Please design the roller body that carries the upper run of a steel crawler track. Stations count from the track's centre plane, positive outboard.

The track rests on two rows of links, which cover 20 to 43 mm on each side of the plane. Between them pass 34 mm bushings, whose surface is 15 mm above the links' running faces. The running faces pass 38 mm from the roller's axis. The roller must keep the track from wandering sideways.

Inside go two 6205 bearings (52 mm outside, 15 mm wide) at −36 to −21 and 16 to 31, and a 52 mm shaft seal, 7 mm wide, from −44. The shaft carries a fixed 51 mm collar that ends at −45 and should shield the seal. A pressed cap of 56 mm, 9 mm thick, closes the outboard end.

Load 0.6 kN, up to about 230 rpm, in grit and water. 400 a year.

With 0.6 kN on it, this roller fails by wear and dirt rather than by load. C45 suits: it turns well, and its treads can be induction-hardened.

The body is turned from tube to 76 mm in diameter and 96 mm long, so the treads, less their 1.5 mm chamfers, reach 3.5 mm past the links. A central ridge guides the track. It is 36 mm wide at its foot, which leaves 2 mm to the links on each side, and 5 mm high, which stays 10 mm clear of the bushings.

One bore size, 0.02 mm under 52 mm, takes both bearings and the seal. Between the bearings it narrows to 46 mm, so each outer ring stops on a shoulder. The inboard bore runs on to −48, over the shaft's collar with 0.5 mm all round, and that narrow gap keeps coarse mud off the seal. The outboard end is opened to 56 mm, 9 mm deep, so the cap lands on a step.

The part in CadQuery (millimetres):

```python
"""Carrier roller."""

import cadquery as cq

RIDGE_HALF = 18
CARRIER_R = 38
CARRIER_RIDGE_R = 43
CARRIER_HALF = 48
CARRIER_BEARING, CARRIER_BEARING_AT = (25, 52, 15), (-36, 16)  # 6205
CAP_D = 56
CAP_T = 9
CARRIER_PRESS = 0.02

INNER, OUTER = cq.selectors.RadiusNthSelector(0), cq.selectors.RadiusNthSelector(-1)

seat, back, front = (CARRIER_BEARING[1] - CARRIER_PRESS) / 2, CARRIER_BEARING_AT[0] + CARRIER_BEARING[2], CARRIER_BEARING_AT[1]
roller = (
    cq.Workplane("XZ")
    .polyline([
        (seat, -CARRIER_HALF), (CARRIER_R, -CARRIER_HALF),
        (CARRIER_R, -RIDGE_HALF), (CARRIER_RIDGE_R, 3 - RIDGE_HALF),
        (CARRIER_RIDGE_R, RIDGE_HALF - 3), (CARRIER_R, RIDGE_HALF),
        (CARRIER_R, CARRIER_HALF), (CAP_D / 2, CARRIER_HALF),
        (CAP_D / 2, CARRIER_HALF - CAP_T), (seat, CARRIER_HALF - CAP_T),
        (seat, front), (seat - 3, front), (seat - 3, back), (seat, back),
    ])
    .close()
    .revolve(360, (0, 0, 0), (0, 1, 0))
)

# outer rims, bearing mouth, cap mouth, and the seat's edge under the cap
roller = roller.faces("<Z or >Z").edges(OUTER).chamfer(1.5)
roller = roller.faces("<Z").edges(INNER).chamfer(0.8)
roller = roller.faces(">Z").edges(INNER).chamfer(0.8)
roller = roller.faces("+Z").faces(">Z[-2]").edges(INNER).chamfer(0.5)

result = roller
```
